Cross wall in a drone's nose, at y −152. Cooling air, with rain in it, flows ahead of it between the bay walls and must stay out of the payload bay behind. Datum: x from centre, z from the chord plane; mm.

- Skins at x 0/235/461: 76/67/47 above, 37/32/21 below.
- Root ribs, x 461 to 467: mortises z −8 to 24.
- 4 mm bay walls at x ±106, entering from below to z 12.
- Deck tenons, 30 wide: x ±45, z 64 to 68.
- 4 mm motor bearers at x ±35: feet z −26 to −12 and 46 to 58; thrust 130 N.
- Controller on its 44 wide plate passes at z −7 to 17, motor leads at z 34. M3 at (±13, −18).
- Hood behind: M3 at (±46, 5).
- All these M3 screws enter from behind, into anchor nuts bonded on the front face; the nuts' Ø4.5 collars sit in the sheet.
- Sealed leads: Ø5 (−78, 14), (−64, 11); Ø4 (−70, 30); Ø3 (−57, 22).
- Hoses (330, 52); probe socket, 18 wide, x 330.
- Batteries bear behind, x ±136 to ±420, z −12 to 44.
- 100 yearly.

So many plates and leads meet here that a flat laser-cut sheet is the natural answer: 4 mm plywood, with every slot, foot and hole cut in one setting.

Between the bay walls only one large opening is left, 60 × 45.5 mm. It passes the controller's plate with 8 mm to spare a side, and the motor leads under its top edge; the hood then shuts it. Each sealed lead has a hole 1 mm wider than itself, for silicone.

The bearers' four feet go through the sheet. Their side faces alone offer 2 × 2 × (14 + 12) × 4 = 416 mm² of glue, so 130 N of thrust makes 0.3 MPa.

Outside the bay walls the sheet is closed. The batteries bear on it over their full height of 56 mm, and the probe's socket is bonded to its front. Windows 30 mm high would save 2 × (170 + 80) × 30 × 4 = 60 000 mm³ of wood, some 40 g, but they would let the wet air through.

The bay walls stop 11 mm behind the leading edge, clear of the seam's tape, and leave a gap some 40 mm high on each side. Air and rain can pass round the walls there, and only this sheet keeps them from the payload bay. So the hoses' Ø9 hole is sealed with silicone too. That is done from behind, through the battery bay, once the upper shell is bonded on: the hole lies 5 mm below that joint, and silicone there would keep it from bonding.

The probe goes in last, from below, and the closed sheet keeps fingers from its nipples. So before the hole is sealed, each hose is left 60 mm longer ahead of the sheet: 33 mm to reach the belly's outside, and 27 mm to hold. The hoses are drawn down through the socket, pushed onto the probe below the belly, and go up with it, wetted, as the pair is 8.5 mm wide in a Ø8.2 bore.

Rain that gets round the walls gathers ahead of the sheet. A Ø4 drain hole on each side, at x ±114, y −145, is asked of the lower shell's designer.

The model, in FreeCAD:

```python
"""Front bulkhead. It keeps the cooling air, and the rain in it, out of the payload bay."""

import math

import FreeCAD as App
import Part
from FreeCAD import Vector

STATIONS = [
    (0, -32, -899, 87, 42, 20),
    (235, -68, -879, 85, 40, 19),
    (470, -118, -812, 78, 35, 16),
    (720, -187, -711, 54, 25, 12),
    (860, -228, -671, 42, 20, 9),
    (1000, -272, -653, 33, 16, 6),
    (1180, -328, -669, 27, 13.5, 3),
    (1360, -387, -706, 24, 12.5, 0),
    (1800, -540, -806, 18, 10.5, 0),
    (2250, -700, -909, 12, 8.5, 0),
]
UP, DOWN = 1, -1
SEAM_X = 467
TRAILING_LAND, TRAILING_SLOPE, TRAILING_RUN = 1, 0.45, 3
BOND = 0.15
FIT = 0.1
PLY = 4
THICK = 6
WALL_X = 106
FRONT_Y = -152
ROOT_IN = SEAM_X - THICK
TAB_Z = (-8, 24)
LAP_Z = 12
DECK_Z = 64
TENON = 30
DECK_TENONS = (-45, 45)
HOSE_X = 330
HOSE_Z = 52
LEAD_HOLE = 9  # for the probe's hoses; sealed with silicone once the upper shell is on
NOSE_LEADS = {"motor plus": (-78, 14, 5), "motor minus": (-64, 11, 5), "key": (-70, 30, 4), "throttle": (-57, 22, 3)}  # x, z and diameter; sealed in the front bulkhead with silicone
BEARER_X = 35
BEARER_FEET = ((-26, -12), (46, 58))
NUT_HOLE = 4.6
HATCHWAY = (60, 38)
HOOD_BOLTS = [(x, 5) for x in (-46, 46)]
BRACKET_Z = -5
BRACKET_BOLTS = [(-13, -18), (13, -18)]


def faired(column):
    """A natural cubic spline through one column of the stations, alike on both sides."""
    rows = [(-r[0], r[column]) for r in STATIONS[:0:-1]] + [(r[0], r[column]) for r in STATIONS]
    xs, ys = zip(*rows)
    steps = [b - a for a, b in zip(xs, xs[1:])]
    bends = [0.0] * len(xs)
    for _ in range(60):
        for i in range(1, len(xs) - 1):
            turn = (ys[i + 1] - ys[i]) / steps[i] - (ys[i] - ys[i - 1]) / steps[i - 1]
            bends[i] = (6 * turn - steps[i - 1] * bends[i - 1] - steps[i] * bends[i + 1]) / (2 * (steps[i - 1] + steps[i]))

    def value(x):
        i = sum(knot <= x for knot in xs[1:-1])
        b = (x - xs[i]) / steps[i]
        a = 1 - b
        return a * ys[i] + b * ys[i + 1] + ((a ** 3 - a) * bends[i] + (b ** 3 - b) * bends[i + 1]) * steps[i] ** 2 / 6
    return value


leading, trailing, height, depth, swelling = [faired(column) for column in range(1, 6)]


def aerofoil(x, u, side, out=0.0):
    """y and z at the share u * u of the chord (NACA four-digit thickness), lying "out" outside the skin's inner face."""
    high, chord, a = (height if side == UP else depth)(x), leading(x) - trailing(x), u
    z = high * (2.969 * a - 1.26 * a ** 2 - 3.516 * a ** 4 + 2.843 * a ** 6 - 1.036 * a ** 8) + TRAILING_LAND * a * a
    rise = high * (2.969 - 2.52 * a - 14.064 * a ** 3 + 17.058 * a ** 5 - 8.288 * a ** 7) + 2 * TRAILING_LAND * a
    swell = swelling(x) / (0.8 ** 4 * 0.2) * (side == DOWN)
    z, rise = z + swell * (a ** 8 - a ** 10), rise + swell * (8 * a ** 7 - 10 * a ** 9)
    past = math.exp(chord * (a * a - 1) / TRAILING_RUN)
    z, rise = z - TRAILING_SLOPE * TRAILING_RUN * math.log(1 + past), rise - TRAILING_SLOPE * 2 * a * chord * past / (1 + past)
    run = math.hypot(rise, 2 * a * chord)
    return leading(x) - chord * a * a + out * rise / run, side * (z + out * 2 * a * chord / run)


def skin_z(x, y, side, out=0.0):
    low, high = 0.0, 1.0
    for _ in range(30):
        u = (low + high) / 2
        low, high = (u, high) if aerofoil(x, u, side, out)[0] > y else (low, u)
    return aerofoil(x, u, side, out)[1]


def reach(y, s, side, thickness, out=-BOND):
    """How far a plate can rise or sink at s before either of its faces meets the skin."""
    return side * min(side * skin_z(s, y + way * thickness / 2, side, out) for way in (1, -1))


def stations(s0, s1):
    return [s1 - (s1 - s0) * k / 28 for k in range(29)]


def between(upper, lower):
    curves = []
    for points in (upper, lower):
        curve = Part.BSplineCurve()
        curve.interpolate(points)
        curves.append(curve.toShape())
    return Part.Face(Part.Wire([
        curves[0],
        Part.makeLine(upper[-1], lower[-1]),
        curves[1],
        Part.makeLine(lower[0], upper[0]),
    ]))


def former(y, s0, s1, thickness):
    """The outline of a plate that stands between the skins."""
    return between(*([Vector(s, reach(y, s, side, thickness), 0) for s in stations(s0, s1)] for side in (UP, DOWN)))


def patch(s0, s1, z0, z1, radius=0):
    box = Part.makeBox(abs(s1 - s0), abs(z1 - z0), PLY, Vector(min(s0, s1), min(z0, z1), -PLY / 2))
    if radius:
        box = box.makeFillet(radius, [e for e in box.Edges if e.BoundBox.ZLength > PLY / 2])
    return box


def slot(s, thickness, z0, z1):
    return patch(s - thickness / 2 - FIT, s + thickness / 2 + FIT, z0, z1)


def mortises(places, z):
    """For the tenons of a shelf whose underside lies at z."""
    return [slot(s, TENON, z - BOND, z + PLY + BOND) for s in places]


def plate(face, thickness, tabs=(), cuts=(), holes=()):
    """A flat piece, about its middle plane; holes are (x, y, diameter)."""
    front, back = [face.extrude(Vector(0, 0, way * thickness / 2)) for way in (1, -1)]
    body = front.fuse([back, *tabs]).removeSplitter()
    drills = [Part.makeCylinder(diameter / 2, thickness, Vector(x, y, -thickness / 2)) for x, y, diameter in holes]
    return body.cut([*cuts, *drills])


def bulkhead(y, thickness, cuts=(), holes=()):
    return plate(former(y, -ROOT_IN, ROOT_IN, thickness), thickness, [patch(way * (ROOT_IN - 1), way * SEAM_X, *TAB_Z) for way in (1, -1)], cuts, holes)


def laps(x, z=LAP_Z):
    return [slot(way * x, PLY, -100, z + FIT) for way in (1, -1)]


feet = [slot(way * BEARER_X, PLY, z0 - FIT, z1 + FIT) for z0, z1 in BEARER_FEET for way in (1, -1)]
width, top = HATCHWAY
# No windows outside the bay walls: wet air passes round the walls' front ends
openings = [patch(-width / 2, width / 2, BRACKET_Z - 2.5, top, 4)]
holes = [(HOSE_X, HOSE_Z, LEAD_HOLE), *((x, z, NUT_HOLE) for x, z in BRACKET_BOLTS + HOOD_BOLTS), *((x, z, d + 1) for x, z, d in NOSE_LEADS.values())]

result = bulkhead(FRONT_Y, PLY, [*laps(WALL_X), *mortises(DECK_TENONS, DECK_Z), *feet, *openings], holes)
Part.show(result)
```
